- One of three idlers between the sun of a hub motor and the ring gear that turns the wheel.
- Sun: 12 teeth, module 0.6, 20°, profile shift +0.35.
- Ring gear: 120 teeth, profile shift −0.35.
- Each planet turns on a fixed 6 mm pin, 19.8 mm from the wheel's axis, on a needle bearing 10 mm outside and 7 mm long.
- Two thrust washers stand 8.0 mm apart. Ring gear and sun cover that whole width.
- The housing leaves a bay of 17.5 mm radius round each pin.
- Wheel torque: 9 N m rated, 27 N m peak, both ways. The ring's pitch radius is 36 mm.
- About 730 rpm at top speed, in grease.
- 1,200 a year.

Peak torque gives 27/0.036/3 = 250 N at each mesh. An idler's teeth are pushed one way by the sun and the other way by the ring, so they bend to and fro at every turn: about 250/(7.9 × 0.6 × 0.35) = 150 MPa. Case-hardened 16MnCr5 bears that and the wear from the small sun.

Between sun and ring there is room for (120 − 12)/2 = 54 teeth. A shift of −0.35 cancels the sun's, so the centre distance stays at 0.6 × 66/2 = 19.8 mm. The tips are then 33.2 mm across, which clears the neighbouring planets by 1.1 mm and the bay by 0.9 mm.

The planet is 7.9 mm wide and so keeps 0.1 mm of end play. It is a plain ring, hobbed straight through. The 10 mm bore is ground after hardening, and the needle bearing is pressed into it.

The model, in CadQuery:

```python
"""Travel planet, drawn about its pin's axis; heights are from the middle of the wheel's tread."""

import math
import cadquery as cq


def polar(radius, angle):
    return (radius * math.cos(math.radians(angle)), radius * math.sin(math.radians(angle)))


LEAD = 0.3
GEAR_MODULE, PRESSURE_ANGLE, BACKLASH = 0.6, 20, 0.04
NEEDLE_D = 10

TEETH, SHIFT, BOTTOM, TOP = 54, -0.35, -17.5, -9.6
TIP_D = GEAR_MODULE * (TEETH + 2 + 2 * SHIFT)


def flank(count=3):
    """(radius, half angle) along an involute tooth from root to tip."""
    pitch, angle = GEAR_MODULE * TEETH / 2, math.radians(PRESSURE_ANGLE)
    base = pitch * math.cos(angle)
    root, tip = (pitch + GEAR_MODULE * (SHIFT + k) for k in (-1.25, 1.05))
    thick = GEAR_MODULE * (math.pi / 2 + 2 * SHIFT * math.tan(angle)) - BACKLASH
    involute = lambda a: math.tan(a) - a
    steps = [root + (tip - root) * k / (count - 1) for k in range(count)]
    return [(r, math.degrees(thick / 2 / pitch + involute(angle) - involute(math.acos(min(base / r, 1))))) for r in steps]


def tooth_flanks():
    """Points on the rising and the falling flank of each tooth. The gear has a tooth on +X."""
    middles = [360 * k / TEETH for k in range(TEETH)]
    return [[polar(r, middle + side * half) for r, half in flank()[::-side]] for middle in middles for side in (-1, 1)]


def teeth():
    flanks = tooth_flanks()
    outline = cq.Workplane("XY").workplane(offset=BOTTOM - 1).moveTo(*flanks[0][0])
    for k, (start, middle, end) in enumerate(flanks):
        if k:
            outline = outline.lineTo(*start)
        outline = outline.threePointArc(middle, end)
    return outline.close().extrude(30)


blank = (
    cq.Workplane("XY")
    .workplane(offset=BOTTOM)
    .circle(TIP_D / 2)
    .circle(NEEDLE_D / 2)
    .extrude(TOP - BOTTOM)
    .edges("%CIRCLE")
    .edges(cq.selectors.RadiusNthSelector(0))
    .chamfer(LEAD)
)

result = blank.intersect(teeth())
```
